Folding arm of a small quadcopter; it holds a motor and rotor and is closed from below by a cover. Datum: fold axis at the origin, x along the arm, z = 0 at the cover; mm.

- Housing above the root: underside at z = 7.25, with a 7.2 bore on the fold axis. It reaches x = 7 on the outer side, x = 12 on the body side (+y).
- A sprung nose points at the fold: 45° flanks, 2.6 wide, tip at radius 4.25, z 5.6 to 7.1. It stands at 91.5° folded and 206.5° open. The arm drops in past it from above or below, must click at both ends, and stay pressed open.
- Motor 7 × 20, axis z = 4.4, front face x = 60.8; needs cooling. Its 4 × 3 plug passes into the housing.
- Rotor axis x = 69: 1.5 shaft in a 3 × 3 bush from z = 9.4; crown gear radius 6.15; hub turns above z = 13.65. Thrust 0.46 N.
- Cover screws 1.4 × 5 at (28, 0), (61.7, ±6), (78.2, 0).
- 200,000 a year.

An open channel with its mouth down takes all the drive parts from one side and leaves a simple mould, so the arm is moulded ABS with 1 mm walls and 2° of draft. It is 9.6 mm wide and 9.5 high over the motor. The root is only 7.1 high to pass under the housing, and a slanted ramp joins the two, since the housing reaches further on the body side.

A hollow 7 mm trunnion carries the fold. Its 5.1 mm bore passes the plug, whose diagonal is 5 mm.

The folded groove runs the full height of the root, so the arm can drop in past the nose. The open groove lies at 211.5°, 5° past the end of travel, so the nose rests on its flank and keeps pushing the arm open.

Four saddles bored to 6.92 mm squeeze the motor can once the cover is on. Six slots in the roof between them let heat out. The bush is pressed into a boss under a small tower that ends at z = 13.4, just below the hub.

The model, in CadQuery:

```python
"""Right rear arm."""

import math
import cadquery as cq

WALL = 1.0
DRAFT = 0.6
REAR_SWING = 115
SPLAY = 1.5  # a folded arm points this far outward
ARM_L = 69
SMALL_PILOT = 1.1
SMALL_BOSS = 3.3
ARM_W, ARM_H, ARM_DRAFT = 9.6, 9.5, 2
ROOT_R, ROOT_H, ROOT_BORE = 5.2, 7.1, 6.4
RAMP = (9.3, 19.8)  # where the arm rises from its root, on its outer and its inner side
TRUNNION_D, TRUNNION_H, WIRE_WAY = 7, 2.4, 5.1  # the motor's plug passes through the bore
POD_R, POD_H, STEP_R, STEP_H, TOWER_R, TOWER_H = 8, 10, 6.6, 11.7, 2.5, 13.4
SLOT_L, SLOT_W, SLOT_PITCH, SLOT_Y, SLOT_X = 4, 1.4, 5.8, 2.7, 51.3
LUG_X, LUG_Y, LUG_H, PEG_H = ARM_L - 7.3, 6, 4.5, 9
ROOT_SCREW_X = 28
TIP_SCREW_X = ARM_L + 9.2
NOSE_TIP = 4.25
NOSE_W = 2.6
NOSE_Z = 5.6
GROOVE_PAST = 5  # the open groove lies so far past the stop: the finger stays bent by 0.5 and presses the arm onto it
MOTOR_D = 7
MOTOR_L = 20
MOTOR_NOSE = 2.5
MOTOR_X, MOTOR_Z = ARM_L - 8.2, 4.4  # the middle of its front face
SADDLES, SADDLE_T, SADDLE_D = [SLOT_X + k * SLOT_PITCH for k in (-1.5, -0.5, 0.5, 1.5)], 1.2, MOTOR_D - 0.08
BUSH_D, BUSH_L = 3, 3
UPPER_BUSH_Z = 9.4
BUSH_TIGHT = 0.04
COVER_SCREWS = [(ROOT_SCREW_X, 0), (LUG_X, LUG_Y), (LUG_X, -LUG_Y), (TIP_SCREW_X, 0)]


def oblong(x0, x1, y0, y1):
    return [(x0, y0), (x1, y0), (x1, y1), (x0, y1)]


def tan(degrees):
    return math.tan(math.radians(degrees))


def outline(workplane, corners, inset=0):
    """A closed wire through corners (x, y, radius), anticlockwise. Its sides move in by inset."""
    ends = []
    spots = [cq.Vector(c[0], c[1], 0) for c in corners]
    for k, spot in enumerate(spots):
        a = (spot - spots[k - 1]).normalized()
        b = (spots[(k + 1) % len(spots)] - spot).normalized()
        turn = a.cross(b).z
        spot = spot + (b - a) * (inset / turn)
        if len(corners[k]) < 3 or not corners[k][2]:
            ends.append((spot,))
            continue
        radius = max(corners[k][2] - math.copysign(1, turn) * inset, 0.3)
        half = math.acos(a.dot(b)) / 2
        ends.append((
            spot - a * (radius * math.tan(half)),
            spot + (b - a).normalized() * (radius * (1 / math.cos(half) - 1)),
            spot + b * (radius * math.tan(half)),
        ))
    wire = workplane.moveTo(ends[-1][-1].x, ends[-1][-1].y)
    for start, *arc in ends:
        wire = wire.lineTo(start.x, start.y)
        if arc:
            wire = wire.threePointArc(*arc)
    return wire.close()


def pad(corners, z0, z1, draft=DRAFT, inset=0):
    """An extrusion that has its outline at z0 and narrows toward z1."""
    bottom = outline(cq.Workplane("XY", origin=(0, 0, z0)), corners, inset)
    if not draft:
        return bottom.extrude(z1 - z0)
    top = outline(cq.Workplane("XY", origin=(0, 0, z1)), corners, inset + abs(z1 - z0) * tan(draft))
    return cq.Workplane(obj=cq.Solid.makeLoft([bottom.val(), top.val()], True))


def boss(spots, z0, z1, d, draft=DRAFT):
    """Round bosses or holes, d across at z0, that narrow toward z1."""
    height = abs(z1 - z0)
    if draft:
        solid = cq.Solid.makeCone(d / 2, d / 2 - height * tan(draft), height)
    else:
        solid = cq.Solid.makeCylinder(d / 2, height)
    planes = [cq.Plane((x, y, z0), (0.6, 0.8, 0), (0, 0, z1 - z0)) for x, y in spots]
    return cq.Workplane("XY").newObject([solid.moved(plane.location) for plane in planes])


def bar(start, way, d, length):
    return cq.Workplane(obj=cq.Solid.makeCylinder(d / 2, length, cq.Vector(*start), cq.Vector(*way)))


def across(profile, x0, x1):
    """A side profile (y, z, radius), extruded from x0 to x1."""
    return outline(cq.Workplane("YZ", origin=(x0, 0, 0)), profile).extrude(x1 - x0)


def turned(profile, x=0):
    """A profile (r, z, radius), revolved about the upright through x."""
    return outline(cq.Workplane("XZ", origin=(x, 0, 0)), profile).revolve(360, (0, 0), (0, 1))


def polar(r, degrees, x=0, y=0):
    return x + r * math.cos(math.radians(degrees)), y + r * math.sin(math.radians(degrees))


def wedge(degrees, back):
    """Plan of a detent's nose or groove, with flanks at 45 degrees. It points at the fold from the direction given."""
    apex, half = NOSE_TIP - 0.17, NOSE_W / 2
    corners = [(apex, 0, 0.4), (apex + half, -half, 0), (back, -half, 0), (back, half, 0), (apex + half, half, 0)]
    return [(*polar(aside, degrees + 90, *polar(along, degrees)), radius) for along, aside, radius in corners]


def beam(wall):
    """The arm's channel, low at the root and rising over a slanted ramp."""
    half = ARM_W / 2 - wall
    top = half - (ARM_H - wall) * tan(ARM_DRAFT)
    radius = 1.2 - wall * 0.8
    slant = (RAMP[1] - RAMP[0]) / 2
    ramp = [(-9, -ARM_W), (RAMP[0] - slant + wall / 2, -ARM_W), (RAMP[1] + slant + wall / 2, ARM_W), (-9, ARM_W)]
    return across(
        [(-half, 0), (half, 0), (top, ARM_H - wall, radius), (-top, ARM_H - wall, radius)], 2 * wall, ARM_L - 3
    ).cut(pad(ramp, ROOT_H - wall, ARM_H + 1, -50))


def pod_profile(wall):
    lean = POD_H * tan(ARM_DRAFT)
    return [(0, 0), (POD_R - wall, 0), (POD_R - wall - lean, POD_H - wall, 0.6), (STEP_R - wall, POD_H - wall),
            (STEP_R - wall - 0.1, STEP_H - wall, 0.5), (0, STEP_H - wall)]


def arm_room(wall):
    return (
        beam(wall)
        .union(boss([(0, 0)], 0, ROOT_H - wall, 2 * ROOT_R - wall * (2 * ROOT_R - ROOT_BORE), ARM_DRAFT))
        .union(turned(pod_profile(wall), ARM_L))
    )


def arm():
    """The right rear arm: folded, it has the body on its +y side."""
    bush_top = UPPER_BUSH_Z + BUSH_L
    trunnion = (
        cq.Workplane("XY", origin=(0, 0, ROOT_H))
        .circle(TRUNNION_D / 2)
        .extrude(TRUNNION_H)
        .faces(">Z")
        .edges()
        .chamfer(0.3)
    )
    tower = [(0, STEP_H), (TOWER_R + 1, STEP_H), (TOWER_R + 0.9, STEP_H + 0.9), (TOWER_R + 0.1, STEP_H + 0.9),
             (TOWER_R, TOWER_H, 0.4), (0, TOWER_H)]
    lugs = COVER_SCREWS[1:]
    pegs = [((x - ARM_L) * 0.92 + ARM_L, y * 0.92) for x, y in lugs]
    body = (
        beam(0)
        .union(boss([(0, 0)], 0, ROOT_H, 2 * ROOT_R, ARM_DRAFT))
        .union(trunnion)
        .union(turned(pod_profile(0), ARM_L))
        .union(turned(tower, ARM_L))
        .union(boss(lugs, 0, LUG_H, SMALL_BOSS, 1))
        .union(boss(pegs, 0, PEG_H, 2.55, 1))
        .cut(arm_room(WALL))
        .cut(boss([(0, 0)], ROOT_H + TRUNNION_H, 0, WIRE_WAY, -0.5))
    )

    # detent grooves: the folded one runs through, so that the arm drops in past the finger
    body = body.cut(pad(wedge(90 + SPLAY, ROOT_R + 1), 0, ROOT_H, -0.5, -0.02))
    body = body.cut(pad(wedge(90 + SPLAY + REAR_SWING + GROOVE_PAST, ROOT_R + 1), NOSE_Z - 0.5, ROOT_H, 0))

    # bush seat, motor saddles, end stops and screw holes
    body = (
        body.union(boss([(ARM_L, 0)], UPPER_BUSH_Z + 0.2, STEP_H - WALL / 2, BUSH_D + 2.1, -DRAFT))
        .cut(boss([(ARM_L, 0)], UPPER_BUSH_Z, bush_top, BUSH_D - BUSH_TIGHT, 0))
        .cut(boss([(ARM_L, 0)], bush_top, TOWER_H, BUSH_D - 0.6, 0))
    )
    ceiling, back = ARM_H - WALL / 2, MOTOR_X - MOTOR_L
    for x in SADDLES:
        end = MOTOR_X + WALL if x == SADDLES[-1] else x + SADDLE_T / 2
        body = body.union(pad(oblong(x - SADDLE_T / 2, end, -3.9, 3.9), MOTOR_Z - 0.01, ceiling, -DRAFT))
    body = (
        body.union(pad(oblong(back - 1.2, back - 0.1, -0.55, 0.55), MOTOR_Z - 1, ceiling, -DRAFT))
        .cut(bar((back, 0, MOTOR_Z), (1, 0, 0), SADDLE_D, MOTOR_L + 0.05))
        .cut(bar((MOTOR_X - 0.5, 0, MOTOR_Z), (1, 0, 0), MOTOR_NOSE + 0.1, 2))
        .union(boss(COVER_SCREWS[:1], 0, ceiling, SMALL_BOSS - 0.1, -DRAFT))
        .cut(boss(COVER_SCREWS, 0, LUG_H - WALL, SMALL_PILOT, 0))
    )
    slots = (
        cq.Workplane("XY", origin=(SLOT_X, 0, ARM_H - WALL - 0.3))
        .rarray(SLOT_PITCH, 2 * SLOT_Y, 3, 2)
        .rect(SLOT_L, SLOT_W)
        .extrude(2)
        .edges("|Z")
        .fillet(0.4)
    )
    return body.cut(slots)


result = arm()
```
